- Corner light of a mobile robot: it must glow as one green strip, seen from ahead and from the side.
- Datum: ground, robot's centreline, and the wheel axle's line.
- It sits on a 3.5 mm plastic front panel, 337 mm left of the centreline. There the panel curves round a corner that is R150 at 68 mm up, centred 257 mm left and 385 mm ahead, and leans back 2 degrees.
- The panel has a window 13 mm wide, from 97 to 194 mm up, and ends at 200 mm. Round the window a seat for the lens is sunk 1.4 mm deep, 19.4 mm wide and from 92 mm up. The cover above bends back to 51 degrees from upright, rounded R9 about 204 mm up, and leaves a notch 20 mm wide, up to 207.6 mm.
- Light board: 16 x 96 mm with a row of LEDs, its front face 490 mm ahead, with screw holes 105 and 186 mm up. The lens carries it.
- Knocks and cleaning water. 1,000 a year.

A row of LEDs shows as dots unless something spreads their light. The lens is moulded in diffusing polycarbonate, which also stands knocks, and lies 15 to 19 mm in front of the board along its middle.

It is a strip 19 mm wide and 115 mm high, 2.5 mm thick, and follows the panel's curve. That leaves 3 mm on each side of the window for bonding, which also seals it. It is sunk 1.3 mm into the panel, so the edge is located, and stands 1.2 mm proud. The corner turns it outward by about 33 degrees, so some 12 mm of its width is seen from the side. Its top runs on into the cover's notch.

Two bosses, 5.8 mm across at their tips, reach back through the window to the board and take 2.9 mm tapping screws. The panel thus needs no bosses of its own. The board is wider than the window, so it is screwed on from behind once the lens is bonded in.

The part in build123d (millimetres):

```python
"""Left lens. A diffusing strip with two bosses for its light board."""

import functools
import math
from build123d import *

SIDES = (1, -1)


def tan(angle):
    return math.tan(math.radians(angle))


HALF_W, NOSE, END_R, CORNER_R = 407, 570, 1100, 150
SKIN_Z = 68
WAIST_Z = 188
CREASE_Z = 204
DECK_Z = 222
LEAN, SHOULDER, BLEND_R = 2, 27, 9
WALL = 4
DRAFT = 1.5
EDGE_DRAFT = 0.6
SCOOP_X, SCOOP_Y, SCOOP_Z, SCOOP_FLARE = 84, 558, 132, 35
LIGHT_X = 337
LIGHT_W = 19
LIGHT_ZS = (92, 207)
LENS_PROUD = 1.2
LENS_SUNK = 1.3
LIGHT_BOARD_Y = 490
LIGHT_BOSS_ZS = (105, 186)
LIGHT_BOSS_D = 5.8
LIGHT_PILOTS = (17.5, 14)
LOW = (Align.CENTER, Align.CENTER, Align.MIN)
UP = (0, 0, 1)
LEFT = (1, 0, 0)
FRONT = (0, -1, 0)
BACK = (0, 1, 0)


def at(x, y, z, way=UP, across=None):
    """The place whose z axis points along way, and whose x axis points along across."""
    return Location(Plane((x, y, z), across or (BACK if abs(way[0]) == 1 else LEFT), way))


def plan(inset=0, half_w=HALF_W, nose=NOSE, corner=CORNER_R):
    """Straight sides, bowed ends and round corners."""
    with BuildSketch() as sketch:
        Rectangle(2 * (half_w - inset), 2 * END_R)
        for s in SIDES:
            with Locations((0, s * (END_R - nose))):
                Circle(END_R - inset, mode=Mode.INTERSECT)
        fillet(sketch.vertices(), corner - inset)
    return sketch.sketch


def recess(x, z, w, h, r, floor, flare, grow=0):
    """The room of a drafted recess in the front end, grown by a wall."""
    with BuildPart() as room:
        for y in (floor - grow, NOSE + WALL):
            out = grow + (y - floor) * tan(DRAFT)
            wide = grow / math.cos(math.radians(flare)) + (y - floor) * tan(flare) if flare != DRAFT else out
            with BuildSketch(Plane.XZ.offset(y)):
                with Locations((x, z)):
                    Circle(r + out) if w == 2 * r else RectangleRounded(w + 2 * wide, h + 2 * out, r + out)
        loft(ruled=True)
    return room.part


def scoop(wall=0):
    return recess(0, DECK_Z, 2 * SCOOP_X, 2 * (DECK_Z - SCOOP_Z), WALL, SCOOP_Y, SCOOP_FLARE, wall)


@functools.cache
def hull(wall=0):
    """The leaning sides, the shoulder and the deck."""
    mitre = wall * tan(22.5)
    rows = ((0, SKIN_Z), ((CREASE_Z - mitre - SKIN_Z) * tan(LEAN), CREASE_Z - mitre), (SHOULDER + mitre - wall, DECK_Z - wall))
    with BuildPart() as body:
        loft([Pos(0, 0, z) * plan(inset + wall) for inset, z in rows], ruled=True)
        fillet([e for e in body.edges().filter_by(Plane.XY) if e.center().Z > WAIST_Z], BLEND_R - wall)
    return body.part


@functools.cache
def skin(wall=0):
    """The body's outside as one solid, or what lies a wall inside it."""
    with BuildPart() as body:
        add(hull(wall))
        add([scoop(wall), Rot(0, 0, 180) * scoop(wall)], mode=Mode.SUBTRACT)
    return body.part


def lens_outline(side, draft=EDGE_DRAFT):
    with BuildPart() as prism:
        with BuildSketch(Plane.XZ.offset(LIGHT_BOARD_Y - WALL)):
            with Locations((side * LIGHT_X, sum(LIGHT_ZS) / 2)):
                Rectangle(LIGHT_W, LIGHT_ZS[1] - LIGHT_ZS[0])
        extrude(amount=NOSE - LIGHT_BOARD_Y, taper=draft)
    return prism.part


def lens_face(side, draft=EDGE_DRAFT, sunk=LENS_SUNK):
    with BuildPart() as face:
        add(lens_outline(side, draft))
        add(skin(-LENS_PROUD), mode=Mode.INTERSECT)
        add(skin(sunk), mode=Mode.SUBTRACT)
    return face.part


seats = [at(LIGHT_X, -LIGHT_BOARD_Y, z, FRONT) for z in LIGHT_BOSS_ZS]
with BuildPart() as lens:
    with Locations(*seats):
        Cone(LIGHT_BOSS_D / 2, LIGHT_BOSS_D / 2 + 30 * tan(EDGE_DRAFT), 30, align=LOW)
    add(skin(), mode=Mode.INTERSECT)
    add(lens_face(1))
    for seat, depth in zip(seats, LIGHT_PILOTS):  # for 2.9 tapping screws
        with Locations(seat):
            Cone(1.25, 1.25 - depth * tan(EDGE_DRAFT), depth, align=LOW, mode=Mode.SUBTRACT)

result = lens.part
```
